The wheels of a rover prototype are smooth painted plywood drums, 273 mm in diameter and 152 mm wide, and they need grip on dusty soil and stones. The covering has to stay on when a motor pulls with up to 116 N at the rim and when the wheels scrub sideways as the rover turns on the spot. Finished diameter may not exceed 280 mm. Each wheel carries up to 122 N. Four coverings are needed a year, so a mould is out of the question, and a worn one should be replaceable in the workshop.

Without a mould, the tread has to start as flat sheet. I take 1.5 mm natural rubber, which resists tearing and bends round the drum easily. It is laser-cut as a strip, wrapped and glued, with a 0.2 mm butt seam. The wheel becomes 276 mm.

Solid sheet would be slick on dust, so the strip is cut to a diamond mesh: 78 openings round and 6 across, at a pitch of about 11 x 25 mm, with a second set staggered between them. The slanting ribs give edges against both driving and sideways slip.

The ribs are 1.6 mm wide, about as wide as they are high, so they do not fold over. A 2 mm band along each edge ties their ends together. About 30 per cent of the drum is covered by rubber. If 30 mm of the circumference touches the ground, some 1,400 mm² of glued rib takes the 116 N, or 0.08 MPa in shear, which is little for contact glue.

The model, in build123d:

```python
"""Tread."""

import math
from build123d import *
from build123d.topology import SkipClean

WHEEL_D = 276
WHEEL_W = 152
TREAD_T = 1.5
SEAM = 0.2
DRUM_D = WHEEL_D - 2 * TREAD_T
DIAMONDS_ROUND, DIAMONDS_ACROSS, TREAD_SECTORS, TREAD_RIB, TREAD_EDGE = 78, 6, 13, 1.6, 2


def blank(x0, y0, x1, y1, mode=Mode.ADD):
    with Locations((x0, y0)):
        Rectangle(x1 - x0, y1 - y0, align=Align.MIN, mode=mode)


DIAMOND_PITCH = (math.pi * (WHEEL_D - TREAD_T) / DIAMONDS_ROUND, (WHEEL_W - 2 * TREAD_EDGE) / DIAMONDS_ACROSS)


def diamond_row(staggered):
    """One row of the tread's openings, across the wheel; a staggered row ends in half diamonds."""
    open_share = 1 - TREAD_RIB * math.hypot(*DIAMOND_PITCH) / math.prod(DIAMOND_PITCH)
    a, b = (open_share * p / 2 for p in DIAMOND_PITCH)
    with BuildSketch() as row:
        with Locations((0, WHEEL_W / 2)):
            with GridLocations(0, DIAMOND_PITCH[1], 1, DIAMONDS_ACROSS + staggered):
                Polygon((a, 0), (0, b), (-a, 0), (0, -b), align=None)
            Rectangle(DIAMOND_PITCH[0], WHEEL_W - 2 * TREAD_EDGE, mode=Mode.INTERSECT)
    return row.sketch


def tread_sector(angle):
    rows = [extrude(Plane.YZ.offset(DRUM_D / 2 - 1) * diamond_row(staggered), amount=TREAD_T + 2) for staggered in (1, 0)]
    with BuildPart() as sector:
        with BuildSketch(Plane.XZ):
            blank(DRUM_D / 2, 0, WHEEL_D / 2, WHEEL_W)
        revolve(axis=Axis.Z, revolution_arc=angle)
        add([rows[k % 2].rotate(Axis.Z, 180 * k / DIAMONDS_ROUND) for k in range(2 * DIAMONDS_ROUND // TREAD_SECTORS + 1)], mode=Mode.SUBTRACT)
    return sector.part


step = 360 / TREAD_SECTORS
sector, last = tread_sector(step), tread_sector(step - math.degrees(2 * SEAM / WHEEL_D))  # the butt seam is at +x
with SkipClean(), BuildPart() as tread:
    add(last.rotate(Axis.Z, -step).fuse(*[sector.rotate(Axis.Z, k * step) for k in range(TREAD_SECTORS - 1)], glue=True), clean=False)

result = tread.part
```
